- Holds a rotor's bearings down on a fixed hollow mast, and gives two rotary air seals a track to run on.
- Datum: the upper face of the top bearing's inner ring, about 108.7 mm outside. The outer ring beside it turns.
- Mast: M100 × 1.5, ending 30 mm above the datum. A lock ring drops into slots 5 mm deep in its end; it has 24 holes of 3.4 mm on a 107.5 mm circle.
- Seals: carbon-filled PTFE for a 116 mm shaft, centred 13.2 and 21.7 mm above the datum, in grooves 3.6 mm wide. They turn at 380 rpm in a housing of 116.6 mm bore.
- Load: 3.3 kN of rotor lift.
- Air at 1.8 bar over ambient and up to 155 °C, running dry.
- Three a year.

One ring does both jobs. I turn it from 42CrMo4, 116 mm outside and 27 mm high, so both seals run on it and its top lies within the depth of the mast's slots. The wall outside the thread is 8 mm.

The seals rub dry at π × 0.116 × 380 / 60 = 2.3 m/s. The outside is therefore ground and hard-chromed, and its upper edge has a 1.5 mm chamfer that lets the seals slide on.

Underneath, a step 108 mm across and 2 mm high bears on the inner ring only. A flat underside would rub on the turning outer ring.

The top has four 4 mm holes for a pin spanner, and two M3 threads opposite each other. The lock ring is screwed to these through whichever pair of its holes comes nearest.

The part in FreeCAD (millimetres):

```python
"""Mast nut. Its outside, ground and hard-chromed, is the track of the rotary seals."""

import math
import FreeCAD as App
import Part
from FreeCAD import Vector

MAST_D = 100
MAST_NUT_D = 116
MAST_NUT_H = 27
MAST_NUT_PCD = 107.5
COARSE = {3: 0.5, 4: 0.7, 5: 0.8, 6: 1, 8: 1.25, 10: 1.5, 12: 1.75, 16: 2}
DOWN = Vector(0, 0, -1)


def sin(degrees):
    return math.sin(math.radians(degrees))


def cos(degrees):
    return math.cos(math.radians(degrees))


def polar(r, az, z=0):
    return Vector(r * cos(az), r * sin(az), z)


def circle_of(pcd, azimuths, z=0):
    return [polar(pcd / 2, az, z) for az in azimuths]


def spaced(count, first=0):
    return [first + k * 360 / count for k in range(count)]


def half_section(*corners):
    """Half the section of a round piece: (radius, z)."""
    points = [Vector(r, 0, z) for r, z in corners]
    return Part.Face(Part.makePolygon(points + points[:1]))


def drill(shape, d, depth, *places):
    """Holes that go down from each place."""
    return shape.cut([Part.makeCylinder(d / 2, depth, place, DOWN) for place in places])


def spot(shape, d, depth, *places):
    """Shallow blind holes that end in the drill's point."""
    shape = drill(shape, d, depth, *places)
    return shape.cut([Part.makeCone(d / 2, 0, 0.3 * d, place + DOWN * depth, DOWN) for place in places])


def tap(shape, d, depth, *places):
    """Blind tapped holes: the thread, and three pitches of core hole under it."""
    pitch = COARSE[d]
    shape = drill(shape, d, depth, *places)
    return drill(shape, round(d - pitch + 0.01, 1), depth + 3 * pitch, *places)


LOCK_SCREWS = circle_of(MAST_NUT_PCD, (45, 225))

nut = half_section(
    (MAST_D / 2 + 1, 0),
    (54, 0),
    (54, 2),
    (MAST_NUT_D / 2, 2),
    (MAST_NUT_D / 2, MAST_NUT_H - 1.5),
    (MAST_NUT_D / 2 - 1.5, MAST_NUT_H),
    (MAST_D / 2 + 1, MAST_NUT_H),
    (MAST_D / 2, MAST_NUT_H - 1),
    (MAST_D / 2, 1),
).revolve(Vector(0, 0, 0), Vector(0, 0, 1), 360)
nut = spot(nut, 4, 6, *circle_of(MAST_NUT_PCD, spaced(4), MAST_NUT_H))  # for a pin spanner
nut = tap(nut, 3, 7, *[p + Vector(0, 0, MAST_NUT_H) for p in LOCK_SCREWS])

result = nut
Part.show(result)
```
